Four coil springs, 6.5 mm outside and 23 mm long when free, press a floating holder down, and need a firm seat on its top. With the holder's centre as datum, y to the rear, they stand at (±16,±14) round bearing stems 5 mm across; each stem rises from a 7 mm flange in a 7.5 mm recess. The fixed plate above is 19 mm over the holder, and the springs should be 16 mm long there. Each pushes with up to 11 N. Two M2.5 screws, with 4.5 mm heads, pass down at (−14,3) and (14,−6) to hold a part below. Tubes rise at (±6.5,0) and must come out to the front, and a block stands behind at y = 20. We build ten a year.

The gap less the spring length leaves 19 − 16 = 3 mm, and that is the plate's thickness. I cut it by laser from C260 brass and drill it in a jig. Brass needs no coating that the springs' ends could rub off.

The outline is 42 × 38 mm, which leaves 1 mm to the block behind. A slot 21 mm wide runs in from the front to y = 10, so both tubes can be led out forward. The arms beside it are 10.5 mm wide and carry the springs.

The holes for the stems are 5.2 mm. They are smaller than the 7 mm flanges, so the plate also keeps the bearings in. Without it, the 6.5 mm springs would drop into the 7.5 mm recesses and stand on those flanges.

Two 2.7 mm holes pass the M2.5 screws. Their heads rest on the plate and clamp it to the holder, so it needs no screws of its own.

CAD program (FreeCAD, mm):

```python
"""Spring plate."""

import FreeCAD as App
import Part
from FreeCAD import Vector

CLEAR = {2: 2.2, 2.5: 2.7, 3: 3.2}
PLATE = 3
HEAD_W, HEAD_D = 42, 38
CHAMBER_SCREWS = [(-14, 3), (14, -6)]  # they fit one way round only
FORK_W = 21
FORK_BACK = 10
PINS = [(x, y) for x in (-16, 16) for y in (-14, 14)]
GUIDE_BUSH_D = 5


def drill(shape, d, depth, points):
    holes = [Part.makeCylinder(d / 2, depth, Vector(x, y, 0)) for x, y in points]
    return shape.cut(holes)


def fork(height):
    """Holder and spring plate are open to the front, for the tubes."""
    head = Part.makeBox(HEAD_W, HEAD_D, height, Vector(-HEAD_W / 2, -HEAD_D / 2, 0))
    gap = Part.makeBox(FORK_W, FORK_BACK + HEAD_D, height, Vector(-FORK_W / 2, -HEAD_D, 0))
    upright = [e for e in gap.Edges if abs(e.CenterOfMass.z - height / 2) < 1e-6]
    return head.cut(gap.makeFillet(3.5, upright))


plate = fork(PLATE)
plate = drill(plate, GUIDE_BUSH_D + 0.2, PLATE, PINS)
plate = drill(plate, CLEAR[2.5], PLATE, CHAMBER_SCREWS)

result = plate.removeSplitter()
Part.show(result)
```
